Please cover the belt drive at the end of a dispensing machine's upper axis. The cover keeps fingers and loose leads out of the belt, and a technician takes it off through a hatch to change the belt.

Datum: the drive plate's outer face, with the ball screw's axis at (0, 27) along and across the plate.
- The plate runs from -50 to 124 along and from 0.3 to 55 across. Two notches in its edge at 55 reach in to 46, from -42 to -28 and from 28 to 42 along. It has M3 threads at (-33, 27), (119, 5) and (119, 50).
- The beam behind the axis has its flat face at 0 across. It runs from -50 to 50 along and reaches 10 mm out past the plate's outer face.
- Two pulleys, 23 mm across, turn at (0, 27) and (87, 27). The second can shift 1.5 mm outward and 4.5 mm inward. They stand up to 21.7 mm off the plate.
- Four M4 screws hold the motor, at (69, 11), (69, 43), (105, 11) and (105, 43), and shift with the second pulley. Their washers are 9 mm across and their heads stand 4.8 mm off the plate.
- The closed hatch is 38.5 mm from the plate.

No load beyond a knock by hand. 100 a year.

At 100 a year a mould can't pay for itself, so the cover is milled from an aluminium block: one pocket, the outline and three holes from the open side, then the outer face.

It covers the drive plate's full length and all but 0.2 mm of its width, 174 x 54.5 mm, without the notches, and is 26 mm deep. The pocket is 23 mm deep, so the pulleys clear its floor by 1.3 mm and 3 mm of floor remains. That leaves 12.5 mm to the hatch for the screw heads.

The pocket is 141 x 44 mm and gives the pulleys 10 mm or more all round, wherever the second one is set. It clears the motor screws' washers by 1.5 mm. Where it crosses a notch in the plate, a gap of up to 14 x 3 mm stays open, too narrow for a finger or the motor's 5 mm leads. Its corners have a 13 mm radius. That suits a stout cutter and leaves at least 2.8 mm of metal round the two corner screws. The third screw passes through the solid end beside the ball screw. Three long M3 screws from outside release it.

The cover's long side next to the beam stands at 0.5 mm across. At 0 it would lie right against the beam, with no clearance. The screw holes let the cover shift 0.2 mm, so 0.3 mm stays clear, and 2.8 mm of metal remains beside the screw at (119, 5).

CAD program (build123d, mm):

```python
"""Belt cover. z = 0 is the drive plate's outer face, and the cover stands off it toward -z."""

from build123d import *

Z = Vector(0, 0, 1)
HIGH = (Align.CENTER, Align.CENTER, Align.MAX)
CLEAR = {3: 3.4, 4: 4.5, 5: 5.5, 6: 6.6, 8: 9}
MODULE_HALF = 50
SCREW_W = 27
COVER_W = 55
DRIVE_TOP = 124
BELT_COVER_T = 26
BELT_COVER_WALL = 3
BELT_COVER_RELIEF = 0.5  # keeps its long side off the beam
BELT_COVER_SCREWS = [(-33, SCREW_W), (DRIVE_TOP - 5, 5), (DRIVE_TOP - 5, COVER_W - 5)]


def at_z(points, z):
    return [(x, y, z) for x, y in points]


def facing(points, out):
    """Places at the points whose z looks out of the work."""
    return [Plane(Vector(p), z_dir=out).location for p in points]


def slab(x0, x1, y0, y1, z0, z1, mode=Mode.ADD):
    with Locations(((x0 + x1) / 2, (y0 + y1) / 2, (z0 + z1) / 2)):
        Box(abs(x1 - x0), abs(y1 - y0), abs(z1 - z0), mode=mode)


def drilled(points, out, d, depth):
    with Locations(*facing(points, out)):
        Cylinder(d / 2, depth, align=HIGH, mode=Mode.SUBTRACT)


def outline(plane, corners):
    """A sketch through the corners; a third number rounds that corner."""
    with BuildSketch() as shape:
        with BuildLine():
            Polyline(*[c[:2] for c in corners], close=True)
        make_face()
        for x, y, r in (c for c in corners if len(c) > 2):
            fillet(shape.vertices().sort_by_distance((x, y, 0))[0], r)
    return plane * shape.sketch


def prism(plane, corners, amount, mode=Mode.ADD):
    extrude(outline(plane, corners), amount, dir=plane.z_dir, mode=mode)


def window(plane, x, y, width, height, radius, amount):
    prism(plane, [(x + sx * width / 2, y + sy * height / 2, radius) for sx, sy in ((-1, -1), (1, -1), (1, 1), (-1, 1))], amount, Mode.SUBTRACT)


with BuildPart() as cover:
    slab(-MODULE_HALF, DRIVE_TOP, BELT_COVER_RELIEF, COVER_W, -BELT_COVER_T, 0)
    window(Plane.XY, (DRIVE_TOP - 27) / 2, SCREW_W, DRIVE_TOP + 17, 44, 13, BELT_COVER_WALL - BELT_COVER_T)
    drilled(at_z(BELT_COVER_SCREWS, 0), Z, CLEAR[3], BELT_COVER_T)

result = cover.part
```
